Our drone's rotor motors have open windings and overheat without moving air. Design a piece that turns with the motor's bell and pulls air up through it.

Datum is the bell's flat top, on the shaft's axis. The bell has six 23 mm air holes on a 37 mm radius, at 0°, 60° and so on. M3 threads lie on a 38 mm radius at 90°, 210° and 330°. The can below is 114 mm in diameter. Bosses in the middle reach out to a 22 mm radius and carry the blade clamp, whose underside is 8 mm above the datum; stay below it.

Half the motors turn clockwise and half anticlockwise, at up to 2,500 rpm. Rain, dust and spray reach the piece. Yearly need: 80,000, all alike.

One part must pump in both directions of rotation, so its vanes are straight and radial. There are 24, each 1.4 mm thick, between radii of 58 and 67 mm. They hang 3 mm below the bell's top, just outside the can. Spinning throws air out between them, and fresh air follows through the bell's holes.

A ring 2 mm thick and 136 mm across closes the top. Its crown is 6 mm above the datum, which leaves 2 mm to the blade clamp and a 4 mm air passage below, narrowing to 3 mm at the bell's edge. The 47 mm bore clears the middle bosses. Left open, it would also let in air from above, which cools nothing: the 2 mm gap under the clamp opens at least π × 47 × 2 = 295 mm², against 2,490 mm² for the bell's six holes. So a collar 1.5 mm thick reaches 3.7 mm down from the ring, to 0.3 mm above the bell; it fits inside the air holes, which begin at a radius of 25.5 mm. The gap under it leaks through only π × 47 × 0.3 = 44 mm², and lets the screwed posts seat first. Three 7 mm posts stand on the bell at the M3 threads, between the air holes.

PA6-GF30 is light, stands the motor's warmth and moulds in one open-and-shut tool. At 2,500 rpm the rim moves at 18 m/s, which stresses it by only about 0.4 MPa.

CAD program (FreeCAD, mm):

```python
"""Cooling cover. A fan on the bell that draws air up through the windings. The datum, the bell's flat top, lies at z = 76."""

import math
import FreeCAD as App
import Part
from FreeCAD import Vector


def polar(r, angle):
    return r * math.cos(math.radians(angle)), r * math.sin(math.radians(angle))


def circle_of(r, count, first=0):
    return [polar(r, first + k * 360 / count) for k in range(count)]


def tan(angle):
    return math.tan(math.radians(angle))


def box(x0, x1, y0, y1):
    return [(x0, y0), (x1, y0), (x1, y1), (x0, y1)]


BELL_TOP = 76
COVER_TOP = 82
COVER_D = 136
COVER_SCREWS = circle_of(38, 3, 90)


def outline(corners, radii):
    """A closed wire through corners, each rounded by its radius."""
    path, edges = [], []
    for k, corner in enumerate(corners):
        radius = radii[k]
        if not radius:
            path.append([corner])
            continue
        a = (corners[k - 1] - corner).normalize()
        b = (corners[(k + 1) % len(corners)] - corner).normalize()
        half = a.getAngle(b) / 2
        middle = (a + b).normalize()
        path.append([corner + a * (radius / math.tan(half)), corner + middle * (radius / math.sin(half) - radius), corner + b * (radius / math.tan(half))])
    for k, corner in enumerate(path):
        edges.append(Part.LineSegment(path[k - 1][-1], corner[0]).toShape())
        if len(corner) > 1:
            edges.append(Part.Arc(*corner).toShape())
    return Part.Wire(edges)


def pad(x0, x1, y0, y1, z0, z1, r, draft):
    """A rounded block from z0 to z1 that narrows by its draft."""
    inset = abs(z1 - z0) * tan(draft)
    start = [Vector(x, y, z0) for x, y in box(x0, x1, y0, y1)]
    end = [Vector(x, y, z1) for x, y in box(x0 + inset, x1 - inset, y0 + inset, y1 - inset)]
    return Part.makeLoft([outline(start, [r] * 4), outline(end, [r - inset] * 4)], True, True)


def spun(profile):
    """A revolve of corners (radius, height) about z."""
    corners = [Vector(p[0], 0, p[1]) for p in profile]
    radii = [p[2] if len(p) > 2 else 0 for p in profile]
    return Part.Face(outline(corners, radii)).revolve(Vector(0, 0, 0), Vector(0, 0, 1), 360)


def posts(spots, d, z0, z1, draft):
    """Round bosses or holes from z0 down to z1 that narrow by their draft."""
    height = z0 - z1
    return [Part.makeCone(d / 2, d / 2 - height * tan(draft), height, Vector(x, y, z0), Vector(0, 0, -1)) for x, y in spots]


def around(feature, count, first=0):
    return [feature.rotated(Vector(0, 0, 0), Vector(0, 0, 1), first + k * 360 / count) for k in range(count)]


r = COVER_D / 2

# the ring, with a collar at its bore that keeps out air from above
cover = spun([(23.5, COVER_TOP), (44, COVER_TOP), (r - 0.1, COVER_TOP - 2, 0.8), (r, COVER_TOP - 4), (44, COVER_TOP - 2), (25, COVER_TOP - 2), (24.9, BELL_TOP + 0.3), (23.4, BELL_TOP + 0.3)])
blades = around(pad(58, r - 0.8, -0.7, 0.7, COVER_TOP - 2.6, BELL_TOP - 3, 0.5, 1), 24)
bosses = posts(COVER_SCREWS, 7, COVER_TOP - 1, BELL_TOP, 1)
holes = posts(COVER_SCREWS, 3.5, COVER_TOP, BELL_TOP, 1)
cover = cover.fuse(blades + bosses).removeSplitter().cut(holes)

result = cover
Part.show(result)
```
